This cover closes the gear and motor room of a crawler's track and carries the drive motor on its bracket, so that both come out together. Outside is sea water, down to 150 m.

Take the drive axle as datum, distances forward, on the body's sealing face. The opening is 48 wide, from -24 to 262; the body has the O-ring and eleven M4 threads round it: at 15, 105, 175 and 255, 34.5 either side of centre; at 272, 20 either side; and one on centre at -34.5.

Inside, the cover meets:
- the cross shaft at 72, whose 26 x 8 bearing starts at the sealing face and needs 0.3 of end play;
- the idler gear's 10 mm pin at 39.75, reaching 5 in;
- the drive axle's end screw at 0, on an 18 mm washer, reaching 4.4 in;
- the motor bracket, its foot 4 inside the face: M4 at 121 and 131, 4 mm dowels at 106, all 11 either side of centre;
- a driver board centred at 178, on M2.5 holes 69 x 37 apart, whose chip sheds 6 W into the cover;
- a 7/16-20 UNF socket at 248.

The motor's torque peaks near 20 N m. Yearly need: 24.

Motor, driver and two shaft ends all refer to this cover, so it has to be located well as well as tight. I mill it from 6061 plate, which also carries the chip's heat to the water.

The plate is 8 mm thick. A 4 mm pad on its inside enters the body's opening with 0.1 mm to spare. It locates the cover sideways; lengthwise the idler gear's pin does so in its 10 mm bore, as the pad ends at 94 and the opening runs back to -24. The pad also gives depth for the bracket's threads and dowels, and the socket gets 12 mm of thread.

The cross shaft's bearing needs a seat 8.3 mm deep, more than the plate has, so a 3 mm boss stands outside there. The 0.3 mm is the end play asked for. A recess 5 mm deep clears the axle's screw.

Behind the driver board a pocket saves weight and leaves 4.5 mm. Taken as simply supported across 48 mm, that floor sees (1.5 x 48² / 8) / (4.5² / 6) = 128 MPa at 150 m, against a yield of 276. The eleven screws are counterbored by 4 mm, so their heads lie flush.

The part in build123d (millimetres):

```python
"""Inner cover."""

from functools import cache
from math import radians, tan
from build123d import *

X = Vector(1, 0, 0)
CUT = Mode.SUBTRACT
PITCH = {2: 0.4, 2.5: 0.45, 3: 0.5, 4: 0.7, 5: 0.8, 6: 1, 8: 1.25, 11.11: 1.27, 24: 1.5}
CLEARANCE = {2: 2.4, 2.5: 2.9, 3: 3.4, 4: 4.5, 5: 5.5, 6: 6.6}
COUNTERBORE = {2: 4.4, 2.5: 5, 3: 6, 4: 8, 5: 9.5, 6: 11}
PORT = 11.11  # 7/16-20 UNF port of a wet-mate bulkhead socket
LEAD_IN = 0.5
DRIVE_BOARD_HOLES = [(x, y) for x in (-34.5, 34.5) for y in (-18.5, 18.5)]
FLANGE_X, FLANGE_R, INNER_T, INNER_PAD, INNER_BOSS = -50, 40, 8, 4, 3
ROOM_Y = (-262, 24)
ROOM_Z = 24
ROOM_R = 10.5
SPUR_M = 1.5
SPUR_Z = (28, 25, 18)
IDLER_GEAR_Y = -SPUR_M * (SPUR_Z[0] + SPUR_Z[1]) / 2
CROSS_Y = IDLER_GEAR_Y - SPUR_M * (SPUR_Z[1] + SPUR_Z[2]) / 2
CROSS_END_PLAY = 0.3
MOTOR_Y = -115
TRACK_PORT_Y = -248
DRIVE_BOARD_Y = -178
BRACKET_FOOT, BRACKET_DOWELS = [(y, z) for y in (-121, -131) for z in (-11, 11)], [(-106, -11), (-106, 11)]
INNER_SCREWS = [(y, z) for y in (-15, -105, -175, -255) for z in (-34.5, 34.5)] + [(34.5, 0), (-272, -20), (-272, 20)]


def at_x(x, points):
    return [(x, y, z) for y, z in points]


def shifted(points, dx=0, dy=0):
    return [(x + dx, y + dy) for x, y in points]


def shape(*corners):
    """A flat face from corners (x, y), or (x, y, radius) where they are rounded."""
    face = Face(Wire.make_polygon([c[:2] for c in corners]))
    for x, y, r in (c for c in corners if len(c) > 2 and c[2]):
        face = face.fillet_2d(r, [face.vertices().sort_by_distance((x, y, 0))[0]])
    return face if face.normal_at().Z > 0 else -face


def panel(x0, x1, y0, y1, r=0):
    return shape((x0, y0, r), (x1, y0, r), (x1, y1, r), (x0, y1, r))


def hole_body(d, depth, kind, through, head, sink):
    """The room of one hole, along +z from its mouth."""
    r, top = d / 2, head[1] if head else 0
    outline = [(0, 0)] + ([(head[0] / 2, 0), (head[0] / 2, top)] if head else [])
    mouth = sink / 2 if sink else r + LEAD_IN if kind == "seat" else r
    outline += [(mouth, top), (r, top + mouth - r)] if mouth > r else [(r, top)]
    outline.append((r, depth))
    if not through and kind in ("tap", "ream"):
        r, depth = (r - PITCH[d] / 2, depth + 1.6 * PITCH[d]) if kind == "tap" else (r - 0.1, depth + 0.6)
        outline += [(r, outline[-1][1]), (r, depth)]
    outline.append((0, depth if through or kind in ("seat", "flat") else depth + r * tan(radians(20))))
    return Solid.revolve(Plane.XZ * shape(*outline), 360, Axis.Z)


def hole(points, way, d, depth, kind="drill", through=False, head=None, sink=0):
    """Holes from these points into the piece. kind: drill, flat (flat-bottomed), tap, ream or seat (bored, with a lead-in)."""
    room = hole_body(d, depth, kind, through, head, sink)
    add([Plane(p, z_dir=way) * room for p in points], mode=CUT, clean=False)


def clear(m, points, way, depth, sunk=False, bore=0):
    """Clearance holes for a screw: plain, countersunk, or counterbored so deep."""
    hole(points, way, CLEARANCE[m], depth, through=True, head=(COUNTERBORE[m], bore) if bore else None, sink=2.24 * m if sunk else 0)


def tapped(m, points, way, depth, through=False):
    hole(points, way, m, depth, "tap", through)


def reamed(d, points, way, depth, through=False, both=False):
    """Reamed holes with a lead-in at their mouth, or at both ends."""
    hole(points, way, d, depth, "ream", through, sink=d + 0.6)
    if both:
        hole([Vector(p) + way * depth for p in points], -way, d - 0.2, 1, through=True, sink=d + 0.6)


@cache
def make_inner_cover():
    """Carries motor and drive board on a pad that helps to locate it. The drive axle is at y = 0 and forward is -y; the sealing face is at x = -50, with the water toward -x"""
    pad = FLANGE_X + INNER_PAD
    with BuildPart() as cover:
        with BuildSketch(Plane.YZ.offset(FLANGE_X)):
            add(panel(ROOM_Y[0] - 16, 0, 0.5 - FLANGE_R, FLANGE_R - 0.5, 8))
            add(panel(-20, 0, 0.5 - FLANGE_R, FLANGE_R - 0.5))
            Circle(FLANGE_R - 0.5)
        extrude(amount=-INNER_T)
        with BuildSketch(Plane.YZ.offset(FLANGE_X)):
            add(panel(ROOM_Y[0] + 0.1, CROSS_Y - 22, 0.1 - ROOM_Z, ROOM_Z - 0.1, ROOM_R))
        extrude(amount=INNER_PAD)
        with BuildSketch(Plane.YZ.offset(FLANGE_X - INNER_T)):
            add(panel(CROSS_Y - 17, IDLER_GEAR_Y + 10, -17, 17, 15))
        extrude(amount=-INNER_BOSS)
        with BuildSketch(Plane.YZ.offset(FLANGE_X - INNER_T)):  # lightening
            add(panel(TRACK_PORT_Y + 13, MOTOR_Y - 22, -14.5, 14.5, ROOM_R))
        extrude(amount=7.5, mode=CUT)
        hole([(FLANGE_X, CROSS_Y, 0)], -X, 26, 8 + CROSS_END_PLAY, "seat")  # the bevel pair's thrust holds the cross shaft against its other bearing
        hole([(FLANGE_X - 8 - CROSS_END_PLAY, CROSS_Y, 0)], -X, 20, 0.5, "flat")
        hole([(FLANGE_X, IDLER_GEAR_Y, 0)], -X, 10, 5.5, "seat")
        hole([(FLANGE_X, 0, 0)], -X, 20, 5, "flat")
        reamed(4, at_x(pad, BRACKET_DOWELS), -X, 6.5)
        clear(4, at_x(FLANGE_X - INNER_T, INNER_SCREWS), X, INNER_T, bore=4)
        tapped(4, at_x(pad, BRACKET_FOOT), -X, 7.5)
        tapped(2.5, at_x(pad, shifted(DRIVE_BOARD_HOLES, DRIVE_BOARD_Y)), -X, 6)
        tapped(PORT, [(FLANGE_X - INNER_T, TRACK_PORT_Y, 0)], X, INNER_T + INNER_PAD, through=True)
    return cover.part


result = make_inner_cover()
```
